Each end of a 25 mm air cylinder needs a cap that closes the tube, guides a 9.96 mm rod, admits air and mounts the cylinder; 8,000 a year. From the mounting shoulder, z = 0, a 5 mm bracket plate (hole 26.1 to 26.5) and an 8 mm thick M26x1.5 nut lie on the plus side; on the minus side the stainless tube, 25 bore and 1 mm wall, ends at z = −14.5 and is joined for good against 618 N at 1.5 MPa. The cap houses a bush 12 x 10 long, a 10 x 14 x 3.8 rod seal with wiper, a 22.5 x 1.5 O-ring, and a snap-in bumper ring (19 across, 14.5 bore, 4 high, foot 20 x 1.8) whose face stands at z = −24; a 12.5 mm collar on the rod reaches in to z = −20. The G1/8 fitting has a 13 mm sealing face.

Nearly every feature is round and on one axis, so I turn the cap from 6061-T6 bar, mill flats and port, and anodise it. Spigot and bush seat are cut in one chucking to keep the rod in line with the tube.

The nose is 14 long: plate and nut end at 13. A 25.97 pilot centres it in the bracket. The body is 33.5 round, 30 across its four flats and 14.5 long, which gives the port, at z = −7.5, a 14 mm seat.

The 24.98 spigot reaches z = −23. Beside the shoulder it has a neck 23.5 across and 2 long, into which the tube is rolled. Its O-ring groove, 22.6 across, squeezes the cord from 1.5 to 1.2, or 20%.

Inside, the bumper's recess is 3 deep, with an undercut for its foot. Behind it, a 14.5 bore leaves room for the collar when the bumper gives, and a 13 airway leaves 55 mm² round the rod. The bush sits against a shoulder, with the rod seal in a closed groove near the tip.

The model, in build123d:

```python
"""End cap. The mounting shoulder is z = 0; the nose points up, the port along x."""

from build123d import *

BORE = 25
EDGE, CHAMFER = 0.2, 0.5  # broken edges, and chamfers that a hand meets
NOSE_D = 26
NOSE_L = 14
PORT_D = 9.73
PORT_AT = 7.5
THREAD_LEAD = 1
NECK_DEPTH, NECK_L, NECK_RAMP = 0.75, 2, 1  # turned in the cap; the tube is rolled into it
CAP_D, CAP_FLATS, CAP_L = 33.5, 30, 14.5
PILOT_D, PILOT_L = NOSE_D - 0.03, 1.5  # 26 h9, centres the nose in its bracket
NOSE_RELIEF_D, NOSE_RELIEF_L = 23.8, 1.5
SPIGOT_D, SPIGOT_L, SPIGOT_LEAD = BORE - 0.02, 8.5, 0.5  # a close slip fit, which the rolling closes
CAP_GROOVE_D, CAP_GROOVE_W, CAP_GROOVE_AT = 22.6, 2, 2
AIRWAY_D, ROD_HOLE, WIPER_HOLE = 13, 10.5, 12
BUSH_D, BUSH_L, BUSH_AT = 12, 10, -2  # H7 seat of a wrapped bush ISO 3547
BUSH_MOUTH_L = 1.4
ROD_SEAL_D = 14
ROD_SEAL_W = 3
ROD_SEAL_AT = 12.5
BUMPER_D, BUMPER_ID, BUMPER_H, BUMPER_PROUD = 19, 14.5, 4, 1
BUMPER_FOOT_D = 20
BUMPER_FOOT_H = 1.8
NECK_D = BORE - 2 * NECK_DEPTH
CAP_BACK = -CAP_L - SPIGOT_L
NOSE_THREAD_AT = PILOT_L + NOSE_RELIEF_L
RECESS_FLOOR = CAP_BACK + BUMPER_H - BUMPER_PROUD
UP = (Align.CENTER, Align.CENTER, Align.MIN)


def section(*points):
    """Half section of a round piece about z, from (diameter, z) points."""
    with BuildSketch(Plane.XZ) as half:
        with BuildLine():
            Polyline(*[(d / 2, z) for d, z in points], close=True)
        make_face()
    return half.sketch


def band(inner, outer, z, length):
    """Half section of a plain ring, bore or groove."""
    return section((inner, z), (outer, z), (outer, z + length), (inner, z + length))


def rims(piece, d):
    """The circular edges of one diameter, from the lowest up."""
    return piece.edges().filter_by(GeomType.CIRCLE).filter_by(lambda e: abs(2 * e.radius - d) < 0.001).sort_by(Axis.Z)


neck = -CAP_L - NECK_L
with BuildPart() as cap:
    revolve(band(0, CAP_D, -CAP_L, CAP_L))
    chamfer(rims(cap, CAP_D), CHAMFER)
    Box(CAP_FLATS, CAP_FLATS, 2 * CAP_D, mode=Mode.INTERSECT)
    # nose with its pilot and thread relief
    revolve(band(0, PILOT_D, 0, PILOT_L))
    chamfer(rims(cap, PILOT_D)[-1], EDGE)
    revolve(section((0, 0), (NOSE_RELIEF_D, 0), (NOSE_RELIEF_D, NOSE_THREAD_AT), (NOSE_D, NOSE_THREAD_AT + THREAD_LEAD),
                    (NOSE_D, NOSE_L - THREAD_LEAD), (NOSE_RELIEF_D, NOSE_L), (0, NOSE_L)))
    # spigot with the neck for the barrel and the O-ring groove
    revolve(section((0, CAP_BACK), (SPIGOT_D - SPIGOT_LEAD, CAP_BACK), (SPIGOT_D, CAP_BACK + SPIGOT_LEAD),
                    (SPIGOT_D, neck - NECK_RAMP), (NECK_D, neck), (NECK_D, -CAP_L), (0, -CAP_L)))
    revolve(band(CAP_GROOVE_D, CAP_D, CAP_BACK + CAP_GROOVE_AT, CAP_GROOVE_W), mode=Mode.SUBTRACT)
    # bumper recess, room for the piston's collar, airway, bush seat and rod hole
    for d, to in (BUMPER_D, RECESS_FLOOR), (BUMPER_ID, -CAP_L), (AIRWAY_D, BUSH_AT), (BUSH_D, BUSH_AT + BUSH_L), (ROD_HOLE, NOSE_L):
        revolve(band(0, d, CAP_BACK, to - CAP_BACK), mode=Mode.SUBTRACT)
    chamfer(rims(cap, BUMPER_D)[0], EDGE)
    with Locations((0, 0, BUSH_AT)):
        Cone(AIRWAY_D / 2, BUSH_D / 2, BUSH_MOUTH_L, align=UP, mode=Mode.SUBTRACT)
    revolve(band(0, BUMPER_FOOT_D, RECESS_FLOOR, -BUMPER_FOOT_H), mode=Mode.SUBTRACT)
    revolve(band(0, ROD_SEAL_D, ROD_SEAL_AT, -ROD_SEAL_W), mode=Mode.SUBTRACT)
    revolve(band(0, WIPER_HOLE, ROD_SEAL_AT, NOSE_L), mode=Mode.SUBTRACT)
    with Locations(Plane((0, 0, -PORT_AT), z_dir=(1, 0, 0))):
        Cylinder(PORT_D / 2, CAP_D, align=UP, mode=Mode.SUBTRACT)

result = cap.part
```
